We need the push button on the back of a robot hand, 500 a year. It opens the hand and shows a status light.

Heights are from the circuit board's outer face, positions from the middle of the opening. The shell's opening is a 26.1 × 15.3 mm oval at its inner edge, long side across the hand, and narrows outward by 1° a side. The ledge behind it is 2.8 mm up. The shell's outer face is about 6.6 mm up at the middle, 5.3 at the wrist edge and 8.0 at the finger edge, and the button must lie flush with it.

A switch 1.9 mm high stands 3.5 mm toward the fingers and travels 0.25 mm. Two foam dots, 4 mm across and 2.2 mm high, sit 11.5 mm either side and 1 mm toward the wrist; they push the button outward. Two screw bosses, 6.5 mm across, stand 10.7 mm either side and 9.1 mm toward the wrist; from 0.4 mm up they are cut back where they would stand in the opening. A light bar of 11.3 × 2.5 mm comes through the middle, and its flange, 13.2 × 4.4 mm and 1 mm thick, needs a seat 4.1 mm up. Expect fingers, dust and spray; the board is varnished.

The button has to sit flush, move about half a millimetre and never fall out. I mould it in PC-ABS and paint it, so that the curved face comes straight from the tool.

The cap is a 25.7 × 14.9 mm oval, which leaves roughly 0.2 mm all round before paint. Behind the shell it grows into a 1 mm flange, 28 × 16 mm, set 0.6 mm toward the fingers. That catches the ledge at both ends and along the finger side. On the wrist side the flange is cut away round the two screw bosses, and between them it ends 0.25 mm short of the ledge. The gap round the cap is not sealed, and there it runs straight in: some spray will get through, and the board's varnish has to take it.

The foam dots are squeezed by 0.4 mm at rest, so the button does not rattle. A 2.4 mm peg stops 0.3 mm short of the switch, so the switch is free until the button is pressed. The inside is hollowed to 4.1 mm above the board. This gives the light bar's flange its seat and leaves a face 2.5 mm thick at the middle, 1.8 mm at the hollow's wrist edge and 3.6 mm at its finger edge. Round the hollow the cap is solid, 3.5 mm wide on the wrist side and 3 mm at the ends. The face may sink there and at the hollow's thick edge, so I look at all of these on the first mouldings.

The model, in build123d:

```python
"""Button, drawn where it sits in the hand: x runs across the hand toward the thumb, y out of the palm, z toward the fingertips.

The board's outer face is y = -19.4, and heights above it run toward -y. The middle of the opening is x = 0, z = 34.6.
"""

import math
from bisect import bisect
from functools import cache
from itertools import accumulate
from build123d import *

PALM_ROWS = [(21, -21.5, 21.5, -23.3, 23.3, (2, 2), 0), (23, -27.2, 26.3, -23.8, 23.4, (2, 2.1), 0), (25, -30.8, 29.6, -24.3, 23.3, (2, 2.2), 0),
             (28.3, -34.1, 32.9, -24.9, 23.1, (2.1, 2.35), 0), (32.7, -37.1, 35.6, -25.7, 22.7, (2.2, 2.5), 0), (37, -39.2, 37.2, -26.4, 22.2, (2.3, 2.65), 0),
             (42.3, -40.7, 38, -27.5, 21.4, (2.4, 2.8), 0), (49, -41.4, 38.3, -29.2, 19.8, (2.5, 2.8), 0), (58, -42.1, 38.7, -29.9, 17.2, (2.7, 2.8), 0),
             (76, -43.2, 39.5, -28.9, 12, (3.4, 3), 0), (94, -43.5, 39.6, -25.7, 9.4, (4, 4), 0), (103, -43.4, 39.4, -24.3, 9, (4, 5.6), 0),
             (109, -43.2, 38.9, -23.3, 9, (4, 6.2), 0), (118, -42, 37.6, -21.9, 9, (4, 6.4), 0)]
FIELD_X, FIELD_ACROSS, CROWN, RECESS = -0.5, 185, (-27.5, 48, 370), (-27, 44, 500)  # the back's field: crest y and z, radius along it
FIELD_EDGE = [(-36.5, 114), (-35.3, 94), (-33.4, 74.5), (-30.2, 56), (-26.6, 48.6), (-20.5, 45), (-2, 43.9), (16, 45), (22.2, 49.8), (25.4, 61), (27.6, 79), (29.6, 114)]
BUTTON_Z, BUTTON_SIZE, SLIT_SIZE = 34.6, (25.6, 14.8), (11.2, 2.4)
BUTTON_LAND = -22.2
BUTTON_FLANGE = 1
BUTTON_GAP = 0.3
SWITCH_Z = 38.1
SHELL_SCREW_X = 10.7
SHELL_SCREW_Z = 25.5
CHASSIS_BACK = -15
STANDOFF = 3.2
BOARD_THICK, BOARD_Y = 1.2, CHASSIS_BACK - STANDOFF
SWITCH_HEIGHT = 1.9
UPRIGHT = Plane((0, 0, 0), x_dir=(0, 0, 1), z_dir=(0, 1, 0))  # rows along z, across x, high in y


def tan(angle):
    return math.tan(math.radians(angle))


def facing(origin, way):
    """A place whose z points that way."""
    return Plane(origin, z_dir=way).location


def from_back(y):
    """The sketch plane (x, z) at y; its normal points out of the back of the hand."""
    return Plane.XZ.offset(-y)


def turned(*points):
    """A solid of revolution about z from its half section (radius, z)."""
    with BuildPart() as part:
        with BuildSketch(Plane.XZ):
            with BuildLine():
                Polyline(*points, close=True)
            make_face()
        revolve(axis=Axis.Z)
    return part.part


def post(d, height, draft=1):
    """A moulded boss or core pin: d across at z = 0, growing by its draft as it rises."""
    return turned((0, 0), (d / 2, 0), (d / 2 + height * tan(draft), height), (0, height))


def section(x, y0, y1, z0, z1, n, mid, slope, side):
    """The outline across X at x: y0 to y1 wide at height mid, z0 to z1 high. n: 2 an ellipse, 6 nearly square, (above, below). Both halves lean in from mid by slope, the draft."""
    y, half, edges = (y0 + y1) / 2, (y1 - y0) / 2, []
    for high, power in zip((z1 - mid, z0 - mid), n):
        lean = min(slope * abs(high), 0.6 * half)
        turns = [k * math.pi / 400 for k in range(401)]
        rise = [abs(math.sin(t)) ** (2 / power) if 0 < k < 400 else 0 for k, t in enumerate(turns)]
        fine = [Vector(x, y + (half - lean * r) * math.copysign(abs(math.cos(t)) ** (2 / power), math.cos(t)), mid + high * r) for t, r in zip(turns, rise)]
        run = [0, *accumulate((b - a).length for a, b in zip(fine, fine[1:]))]
        spots = [(bisect(run, s := run[-1] * k / 12) - 1, s) for k in range(1, 12)]
        points = [fine[0], *(fine[i] + (fine[i + 1] - fine[i]) * ((s - run[i]) / (run[i + 1] - run[i])) for i, s in spots), fine[-1]]
        ways = [Vector(0, -lean, way * high).normalized() * (run[-1] / 12) for way in (1, -1)]
        edges.append(Edge.make_spline(points, ways, parameters=list(range(13)), scale=False))
    return Wire([edges[side < 0], Edge.make_line((x, y0, mid), (x, y1, mid))] if side else edges)


def domed(row, depth):
    """Rows that close an end over depth."""
    x, y0, y1, z0, z1, n, mid = row
    y = (y0 + y1) / 2
    return [(x + depth * (1 - math.sqrt(1 - f * f)), y + (y0 - y) * f, y + (y1 - y) * f, mid + (z0 - mid) * f, mid + (z1 - mid) * f, n, mid)
            for f in (0.12, 0.2, 0.3, 0.4, 0.5, 0.6, 0.7, 0.8, 0.87, 0.93, 0.97, 0.99, 1)]


def even(rows, count):
    """Rows at even steps, on curves that pass through the given ones and never overshoot them."""
    flat = [(*r[:5], *(r[5] if isinstance(r[5], tuple) else (r[5], r[5])), r[6]) for r in rows]
    steps = [math.hypot(b[0] - a[0], max(abs(v - u) for u, v in zip(a[1:5], b[1:5]))) for a, b in zip(flat, flat[1:])]
    rates = [[(v - u) / h for u, v in zip(a, b)] for a, b, h in zip(flat, flat[1:], steps)]
    slopes = [rates[0], *([2 * p * q / (p + q) if p * q > 0 else 0 for p, q in zip(a, b)] for a, b in zip(rates, rates[1:])), rates[-1]]
    out = []
    for i in range(count):
        s, k = i * sum(steps) / (count - 1), 0
        while k < len(steps) - 1 and s > steps[k]:
            s, k = s - steps[k], k + 1
        t, h = s / steps[k], steps[k]
        r = [(1 + 2 * t) * (1 - t) ** 2 * a + t * (1 - t) ** 2 * h * p + t * t * (3 - 2 * t) * b + t * t * (t - 1) * h * q for a, b, p, q in zip(flat[k], flat[k + 1], slopes[k], slopes[k + 1])]
        out.append((*r[:5], (r[5], r[6]), r[7]))
    return out


def laid(rows, wall=0, start=0, end=0, bend=lambda x: 0, count=24):
    """The rows of a body, or of the room a wall further in, with domes of those depths at its ends, bent in z by bend(x)."""
    if wall:
        slope = lambda k, i: (rows[min(k + 1, len(rows) - 1)][i] - rows[max(k - 1, 0)][i]) / (rows[min(k + 1, len(rows) - 1)][0] - rows[max(k - 1, 0)][0])
        rows = [(r[0], *(r[i] + wall * math.hypot(1, slope(k, i)) * (1 if i % 2 else -1) for i in range(1, 5)), *r[5:]) for k, r in enumerate(rows)]
    for way, depth in ((1, start), (-1, end)):
        first, *rest = rows[::way]
        if depth:
            rows = (domed((first[0] + way * wall, *first[1:]), way * (depth - wall)) + rest)[::way]
    return [(*r[:3], r[3] + bend(r[0]), r[4] + bend(r[0]), r[5], r[6] + bend(r[0])) for r in even(rows, count)]


def body(rows, side=0, past=0, at=UPRIGHT, draft=1.5):
    """A smooth solid through laid rows. side 1 or -1 gives only what lies above or below the seam; a room then reaches `past` beyond it."""
    near = [(rows[max(k - 1, 0)], rows[min(k + 1, len(rows) - 1)]) for k in range(len(rows))]
    steep = [min(math.hypot(1, max(abs(b[1] - a[1]), abs(b[2] - a[2])) / (b[0] - a[0])), 4) for a, b in near]
    return Solid.make_loft([at * section(*r[:6], r[6] - side * past, tan(draft) * s, side) for r, s in zip(rows, steep)])


def field_y(x, z, crest=CROWN):
    return crest[0] + (x - FIELD_X) ** 2 / (2 * FIELD_ACROSS) + (z - crest[1]) ** 2 / (2 * crest[2])


def field(crest=CROWN, wall=0):
    """All that lies outside the gently crowned field of the back."""
    x, (y, z, along) = FIELD_X, crest
    with BuildPart() as cut:
        with BuildSketch(Plane.XY.offset(z)):
            with Locations((x, y)):
                Rectangle(96, 24)
            with Locations((x, y + FIELD_ACROSS)):
                Circle(FIELD_ACROSS - wall, mode=Mode.SUBTRACT)
        spine = Axis((0, y + along, z), (-1, 0, 0))
        revolve(axis=spine, revolution_arc=16)
    return cut.part.rotate(spine, -3)


def field_recess():
    """The field lies a little below the rest of the back, inside a bevelled U."""
    edge = [Vector(x, field_y(x, z, RECESS), z) for x, z in FIELD_EDGE]
    outward = [(b - a).cross(Vector(0, -1, 0)).normalized() for a, b in zip(edge[:1] + edge, edge[1:] + edge[-1:])]
    steps = [0, *accumulate((b - a).length for a, b in zip(edge, edge[1:]))]
    with BuildPart() as cut:
        for y in (-31, -17):
            rim = Edge.make_spline([(p.X + n.X * (p.Y - y) * 0.7, p.Z + n.Z * (p.Y - y) * 0.7) for p, n in zip(edge, outward)], parameters=steps)
            with BuildSketch(from_back(y)):
                add(Face(Wire([rim, Edge.make_line(rim @ 1, rim @ 0)])))
        loft(ruled=True)
        add(field(RECESS), mode=Mode.INTERSECT)
    return cut.part


def button_shape(grow, y, height):
    """The button's oval, from y toward the back of the hand, narrowing by its draft."""
    with BuildPart() as oval:
        with BuildSketch(from_back(y)):
            with Locations((0, BUTTON_Z)):
                SlotOverall(BUTTON_SIZE[0] + 2 * grow, BUTTON_SIZE[1] + 2 * grow)
        extrude(amount=height, taper=1)
    return oval.part


@cache
def back_skin():
    with BuildPart() as skin:
        add(body(laid(PALM_ROWS), side=-1))
        add(field(), mode=Mode.SUBTRACT)
        add(field_recess(), mode=Mode.SUBTRACT)
    return skin.part


def slit(grow, y, height):
    with BuildPart() as bar:
        with BuildSketch(from_back(y)):
            with Locations((0, BUTTON_Z)):
                SlotOverall(SLIT_SIZE[0] + 2 * grow, SLIT_SIZE[1] + 2 * grow)
        extrude(amount=height, taper=1)
    return bar.part


SWITCH_TOP = BOARD_Y - BOARD_THICK - SWITCH_HEIGHT
SLIT_LAND = BUTTON_LAND - 1.3


@cache
def make_button():
    """A cap flush with the back, with a flange behind the shell and a finger that presses the switch."""
    with BuildPart() as button:
        add(back_skin() & button_shape(0.05, BUTTON_LAND + 0.5, 8))
        with BuildSketch(from_back(BUTTON_LAND)):
            with Locations((0, BUTTON_Z + 0.6)):
                SlotOverall(BUTTON_SIZE[0] + 2.4, BUTTON_SIZE[1] + 1.2)
            with Locations((-SHELL_SCREW_X, SHELL_SCREW_Z), (SHELL_SCREW_X, SHELL_SCREW_Z)):
                Circle(3.5, mode=Mode.SUBTRACT)
        extrude(amount=-BUTTON_FLANGE)
        with BuildSketch(from_back(SLIT_LAND)):
            with Locations((0, BUTTON_Z + 1)):
                SlotOverall(BUTTON_SIZE[0] - 6, BUTTON_SIZE[1] - 5)
        extrude(amount=-3, taper=-2, mode=Mode.SUBTRACT)
        with Locations(facing((0, SWITCH_TOP - BUTTON_GAP, SWITCH_Z), (0, -1, 0))):
            add(post(2.4, 3))
        add(slit(0.08, SLIT_LAND + 0.2, 5), mode=Mode.SUBTRACT)
    return button.part


result = make_button()
```
